- A pool cleaner's power cord, 8.2 mm across, leaves through the roof and is dragged in every direction. This part keeps it from kinking there. It takes no pull: a clamp below does that.
- Datum: centre of the roof's flat seat, 40 mm across, with a raised ring round it.
- The roof has a 34 mm hole in a 2.5 mm wall.
- The clamp stands up through the hole to 21 mm above the seat, within a 25 mm circle on the same axis.
- Height above the seat: 110 mm at most.
- Goes on and comes off from above, by hand, over the cord's free end: the cord's plug is fitted last.
- Chlorinated water, sun, constant flexing.
- 12,000 a year.

It has to bend thousands of times and also snap into a hole, so I choose TPU, moulded in two halves round a mandrel that draws out through the wide end. It must be a polyether grade, black and stabilised against sunlight, since polyester TPU breaks down in water.

The lower part is a hollow bell, 39 mm across, which covers the hole and clears the clamp. A groove under it takes the 2.5 mm wall. The lip below stands 1.3 mm beyond the hole all round and tapers, so a push from above seats it. Two flats on the bell give fingers a hold.

Above the clamp the bore narrows to about 11 mm, loose on the cord, so a pull passes through to the clamp. The tail runs up to 76 mm. Slots 2.6 mm high cross it every 5.2 mm, alternately in the middle and at the sides, so it bends in a curve and not at its root. Their corners are rounded to 1 mm, since constant flexing starts tears in square ones.

CAD program (CadQuery, mm):

```python
"""Strain relief."""

from math import radians, tan
import cadquery as cq

WALL = 2.5
OUT = (1, 0, 0)
IN = (-1, 0, 0)
AFT = (0, 1, 0)
SIDES = (1, -1)
RELIEF_H = 76
RELIEF_HOLE = 34


def slope(angle):
    return tan(radians(angle))


def pad(plane, w, h, length, draft, r=0):
    """A pocket, w by h on its plane, that narrows along the plane's normal, or widens where the draft is negative, as in all calls here."""
    sections = []
    for z, less in ((0, 0), (length, length * slope(draft))):
        section = cq.Sketch().rect(w - 2 * less, h - 2 * less)
        if r:
            section = section.vertices().fillet(r - less).reset()
        sections.append(section.moved(cq.Location((0, 0, z))))
    return cq.Workplane(plane).placeSketch(*sections).loft(ruled=True)


def facing(x, y, z, way=OUT):
    """A plane across x, with its first axis along y."""
    return cq.Plane(origin=(x, y, z), xDir=AFT, normal=way)


relief_bore = (
    cq.Workplane("XZ")
    .polyline([(0, -6), (14.7, -6), (14.3, 12), (12.6, 21), (9.3, 29), (5.9, 34), (5.4, RELIEF_H + 1), (0, RELIEF_H + 1)])
    .close()
    .revolve(360, (0, 0, 0), (0, 1, 0))
)

relief = (
    cq.Workplane("XZ")
    .moveTo(19.4, 0)
    .spline([(19.6, 9), (18, 20), (14.8, 29), (10.6, 36)], includeCurrent=True)
    .lineTo(10.4, RELIEF_H - 5)
    .lineTo(11.8, RELIEF_H - 1.5)
    .lineTo(11.8, RELIEF_H)
    .lineTo(0, RELIEF_H)
    .lineTo(0, -5.2)
    .lineTo(16.6, -5.2)
    .lineTo(RELIEF_HOLE / 2 + 1.3, -3.1)
    .lineTo(RELIEF_HOLE / 2 + 1.3, -WALL - 0.05)
    .lineTo(RELIEF_HOLE / 2, -WALL - 0.05)
    .lineTo(RELIEF_HOLE / 2, 0)
    .close()
    .revolve(360, (0, 0, 0), (0, 1, 0))
    .cut(relief_bore)
)

for way in (OUT, IN):
    relief = relief.cut(pad(facing(way[0] * 16.6, 0, 28, way), 30, 30, 6, -2))  # finger flats
    # slots that let it bend, rounded against tears
    for k in range(4):
        relief = relief.cut(pad(facing(0, 0, 38 + 10.4 * k, way), 7.5, 2.6, 14, -1, 1))
    for k in range(3):
        for s in SIDES:
            relief = relief.cut(pad(facing(0, s * 10.6, 43.2 + 10.4 * k, way), 8, 2.6, 14, -1, 1))

result = relief
```
